- One side of the yoke that swings a rover's arm link; it runs free on a bearing while the other side is driven.
- Datum: the joint's axis and the arm's middle plane.
- Bearing: 30 x 37 x 4, lying 40 to 44 mm from the middle plane. Its inner ring sits against a shoulder at 40 mm, on a fixed 30 mm journal that runs on to 48 mm. A 26 mm motor sticks out of the journal's open end.
- Yoke plate: 26 mm wide, its underside 25 mm from the axis, ending 48 mm from the middle plane. M3 screws come through it toward the axis.
- Worst load: 150 N across the axis, when the scoop catches sideways.
- Sandy, dry surroundings.
- Two a year, for shoulder and elbow.

The bearing is thin and needs a round, stiff seat, so the cheek is milled from 6061 plate and the seat is bored. It is 8 mm thick, from the bearing's inner face out to the end of the yoke plate.

The seat is 4 mm deep and 0.02 mm under the bearing's 37 mm, for a press. It opens toward the arm's middle, and a lip with a 34.5 mm opening closes its outer half. The bearing is thus trapped between lip and journal shoulder, and the journal and motor pass through freely.

A 43 mm ring leaves 3 mm round the seat. Straight flanks join it to a 26 mm wide top, to match the yoke plate. The two M3 threads stand 10 mm each side of the middle, where 9.4 mm of metal lies over the seat. In the middle there are only 6.5 mm, and the drill would break through.

The part in build123d (millimetres):

```python
"""Bearing cheek. The joint's axis is y, which points outward; y = 0 is the middle of the cheek's thickness, 44 mm from the arm's middle plane. The yoke plate lies toward +z."""

import math
from build123d import *

DOWN = (0, 0, -1)
LEFT = (0, 1, 0)
PITCH = {2: 0.4, 2.5: 0.45, 3: 0.5, 4: 0.7}  # ISO coarse threads
LEAD_IN = 0.3
GRIP = 0.02
JOINT_BEARING = (30, 37, 4)
YOKE_W = 26
YOKE_Z = 25
CHEEK_T = 8
CHEEK_RING_D = 43
RING_SCREWS_X = (-10, 10)


def polar(r, angle):
    return r * math.cos(math.radians(angle)), r * math.sin(math.radians(angle))


def turned(point, angle, origin=(0, 0)):
    c, s = polar(1, angle)
    return origin[0] + point[0] * c - point[1] * s, origin[1] + point[0] * s + point[1] * c


def tangent(point, centre, r, side):
    """Where a line from the point touches the circle."""
    dx, dy = point[0] - centre[0], point[1] - centre[1]
    return turned((r, 0), math.degrees(math.atan2(dy, dx) + side * math.acos(r / math.hypot(dx, dy))), centre)


def outline(*corners):
    """A face through (u, v) corners; a third number rounds the corner by that radius, or chamfers it if negative."""
    spots, edges = [], []
    for before, here, after in zip(corners[-1:] + corners[:-1], corners, corners[1:] + corners[:1]):
        p, size = Vector(*here[:2]), here[2] if len(here) > 2 else 0
        a, b = (Vector(*before[:2]) - p).normalized(), (Vector(*after[:2]) - p).normalized()
        half = math.radians(a.get_angle(b)) / 2
        back = size / math.tan(half) if size > 0 else -size
        spots.append((p + a * back, p + (a + b).normalized() * (size / math.sin(half) - size) if size > 0 else None, p + b * back))
    for (start, middle, end), following in zip(spots, spots[1:] + spots[:1]):
        if (end - start).length > 1e-6:
            edges.append(Edge.make_line(start, end) if middle is None else Edge.make_three_point_arc(start, middle, end))
        if (following[0] - end).length > 1e-6:
            edges.append(Edge.make_line(end, following[0]))
    face = Face(Wire(edges))
    return face if face.normal_at().Z > 0 else -face


def half_section(*corners):
    """The half section of a round piece from (diameter, z) corners, ready to revolve about z."""
    return Plane.XZ * outline(*[(c[0] / 2, *c[1:]) for c in corners])


def drill(points, way, d, depth, blind=False, sink=0):
    """Holes from the points along the way; a blind one ends in the drill's point, and sink is a 90 degree countersink's diameter."""
    mouth = [(sink, 0), (d, (sink - d) / 2)] if sink else [(d, 0)]
    cutter = Solid.revolve(half_section((0, 0), *mouth, (d, depth), (0, depth + 0.3 * d * blind)), 360, Axis.Z)
    add([Plane(origin=p, z_dir=way) * cutter for p in points], mode=Mode.SUBTRACT)


def tap(points, way, d, depth):
    """Blind threads, drilled three pitches deeper than they are tapped."""
    drill(points, way, d - PITCH[d], depth + 3 * PITCH[d], blind=True)
    drill(points, way, d, depth)


_, seat, width = JOINT_BEARING
top = (YOKE_W / 2, YOKE_Z)
side = tangent(top, (0, 0), CHEEK_RING_D / 2, -1)
with BuildPart() as part:
    with BuildSketch(Plane.XZ):
        Circle(CHEEK_RING_D / 2)
        add(outline(side, top, (-top[0], top[1]), (-side[0], side[1])))
    extrude(amount=CHEEK_T / 2, both=True)
    drill([(0, -CHEEK_T / 2, 0)], LEFT, seat - 2.5, CHEEK_T)
    drill([(0, -CHEEK_T / 2, 0)], LEFT, seat - GRIP, width, sink=seat + 2 * LEAD_IN)
    tap([(x, 0, YOKE_Z) for x in RING_SCREWS_X], DOWN, 3, 5)

result = part.part
```
